The painter sets the width of the spray with this knob. It screws in a bushing and moves a valve stem 2.5 mm between shut and open. Measure from the bushing's rear face, forward positive, with the valve shut.

The bushing has a 7 mm reamed bore down to 6.6 mm for a 4.5 x 1.5 mm O-ring, then an M6 x 0.75 thread through to its front face at 19. A DIN 6799 3.2 mm clip on the knob must meet that face at full opening, so that the knob can't come out. The stem ends in a knurled 3 mm spigot, 6 mm long, pressed into the knob; its shoulder lies at 32. The setting must not drift in use.

Another fitting, 16 mm wide, lies 20 mm below the axis. Air at 4 bar, fingers with paint on them, 20,000 a year.

Fingers and an O-ring load this part, not much else, so it is aluminium 6061-T6, turned in one piece from bar and nickel plated. The head is 13 mm across with a straight knurl for painted fingers, and keeps well clear of the fitting below.

The O-ring groove is 4.6 mm at its floor, so the 1.5 mm cord is squeezed into 1.2 mm. That seals the air, and its friction holds the setting. Ahead of the M6 x 0.75 thread comes a 5 mm nose, slim enough to pass through the bushing's thread.

The clip's groove begins 2.5 mm ahead of the bushing when shut, which gives the travel: 2.5 / 0.75, or three and a third turns. The nose runs on another 10 mm, so that the bore for the spigot ends about 2 mm short of the groove and doesn't weaken it. The slender nose needs light cuts.

The model, in FreeCAD:

```python
"""Fan knob, drawn shut. Z points forward, from 6.5 mm ahead of the bushing's rear face."""

from math import pi, radians, tan
import FreeCAD as App
import Part
from FreeCAD import Vector

PLAY, KNURL_CUT = 0.05, 0.5  # PLAY comes off a shaft that slides in a reamed hole
DRILL_POINT = 118  # the angle that the drill leaves

FAN_TRAVEL = 2.5
FAN_BORE = 7
FAN_THREAD = 12.5
FAN_NOSE = 25.5
FAN_RING_Z = -2.5
FAN_SPIGOT = 6
FAN_CLIP_Z = FAN_THREAD + FAN_TRAVEL


def groove(d, bottom, middle, width):
    return [(d, middle - width / 2), (bottom, middle - width / 2), (bottom, middle + width / 2), (d, middle + width / 2)]


def revolved(corners):
    """The solid within corners (d, z), about Z."""
    path = [(0, corners[0][1]), *corners, (0, corners[-1][1]), (0, corners[0][1])]
    wire = Part.makePolygon([Vector(d / 2, 0, z) for d, z in path])
    return Part.Face(wire).revolve(Vector(0, 0, 0), Vector(0, 0, 1), 360)


d, low, high = 13, -18.2, -11.4  # the knurl
shaft = FAN_BORE - PLAY
part = revolved([
    (11.5, -19), (d, low), (d, high), (12, -10.8),
    # a shaft that slides in a bore, with the groove of its O-ring
    (shaft, -10.8), *groove(shaft, FAN_BORE - 2 * 1.2, FAN_RING_Z, 2), (shaft, -0.7),
    # M6 x 0.75 outside thread, with a chamfer at its tip and a relief at its shoulder
    (5, -0.7), (5, 0.5), (6, 0.5), (6, FAN_THREAD - 0.5), (5, FAN_THREAD),
    *groove(5, 3.2, FAN_CLIP_Z + 0.325, 0.65), (5, FAN_NOSE),
])

# reamed hole in the nose
ream_d, drill_d = 3, 2.8
ream_z = FAN_NOSE - (FAN_SPIGOT + 0.3)
drill_z = FAN_NOSE - (FAN_SPIGOT + 0.9)
point = drill_d / 2 / tan(radians(DRILL_POINT / 2))
part = part.cut([
    Part.makeCone(0, drill_d / 2, point, Vector(0, 0, drill_z - point)),
    Part.makeCylinder(drill_d / 2, ream_z - drill_z, Vector(0, 0, drill_z)),
    Part.makeCylinder(ream_d / 2, FAN_NOSE + 3 - ream_z, Vector(0, 0, ream_z)),
])

pitch = 0.8
count = round(pi * d / pitch)
x, r = d / 2 + 0.1, KNURL_CUT * 2 ** 0.5 / 2
length = 1.5 * (high - low)
z = (low + high - length) / 2
outline = Part.makePolygon([
    Vector(x + r, 0, z), Vector(x, r, z), Vector(x - r, 0, z), Vector(x, -r, z), Vector(x + r, 0, z),
])
cutter = Part.Face(outline).extrude(Vector(0, 0, length))
knurl = [cutter.rotated(Vector(0, 0, 0), Vector(0, 0, 1), 360 * i / count) for i in range(count)]

result = part.cut(knurl)
Part.show(result)
```
